A track is tightened by pushing its idler's fork forward, and this part does the pushing, by spanner. It works in a fixed steel block, 25 mm thick, tapped M20. Its thrust face must move from 32 to 92 mm in front of the block's front face, and there it bears on a hardened washer, 5 mm thick with a 13 mm bore, that lies on the fork's 15 mm plate with a 12.5 mm hole. It must draw the fork back as well. A 10 mm thick M20 nut locks it against the block's front. Thrust reaches 6.2 kN when the machine reverses hard. The axis runs 37 mm above a beam. Mud and water; 120 a year.

To push and pull, the screw needs a shoulder and a captive tip. The M20 body steps down to a 12 mm tip, 25.3 mm long, which passes through washer and plate. A circlip in a groove 20.8 mm from the shoulder holds it there with 0.8 mm of play, so it turns freely.

It is turned in one piece from C45 hexagon bar, so the 30 mm head needs no weld, and zinc plated against rust in the thread.

The shoulder bears on a ring from 13 to 17.6 mm: 6,200 N / 110 mm² = 56 MPa, which the hardened washer spreads over the plate. The thread's core, 225 mm², sees 28 MPa.

At full travel the block's rear face is 92 + 25 = 117 mm from the shoulder, so 140 mm of thread is enough. The body is 180 mm long, which keeps the head 63 mm behind the block even then, with room for an open spanner.

The part in build123d (millimetres):

```python
"""Tension screw. M20 with a hexagon head; its tip is captive in the push plate, so it draws the fork back too."""

from build123d import *

THICK_PLATE = 15
TENSION_D = 20
THRUST_WASHER = (13, 35, 5)  # DIN 6340, hardened: it spreads the load of the screw's shoulder over the push plate
SCREW_L = 180
SCREW_HEAD = 13
SCREW_AF = 30
SCREW_TIP_D = 12
CLIP_AT = THRUST_WASHER[2] + THICK_PLATE + 0.8
SCREW_TIP = CLIP_AT + 4.5


def half_section(points):
    """A section through the Z axis, from (radius, z) points."""
    with BuildSketch(Plane.XZ) as section:
        with BuildLine():
            Polyline(*points, close=True)
        make_face()
    return section.sketch


SCREW_OUTLINE = [(SCREW_TIP_D / 2 - 0.6, -SCREW_TIP), (SCREW_TIP_D / 2, 0.6 - SCREW_TIP), (SCREW_TIP_D / 2, 0), (TENSION_D / 2 - 1.2, 0), (TENSION_D / 2, 1.2), (TENSION_D / 2, SCREW_L)]
CLIP_GROOVE = (11.5, 1.1)  # DIN 471, 12 x 1

with BuildPart() as screw:
    revolve(half_section([(0, -SCREW_TIP), *SCREW_OUTLINE, (0, SCREW_L)]), Axis.Z)
    with BuildSketch(Plane.XY.offset(SCREW_L)):
        RegularPolygon(SCREW_AF / 2, 6, major_radius=False)
    extrude(amount=SCREW_HEAD)
    with BuildSketch(Plane.XY.offset(-CLIP_AT)):
        Circle(SCREW_TIP_D)
        Circle(CLIP_GROOVE[0] / 2, mode=Mode.SUBTRACT)
    extrude(amount=-CLIP_GROOVE[1], mode=Mode.SUBTRACT)

result = screw.part
```
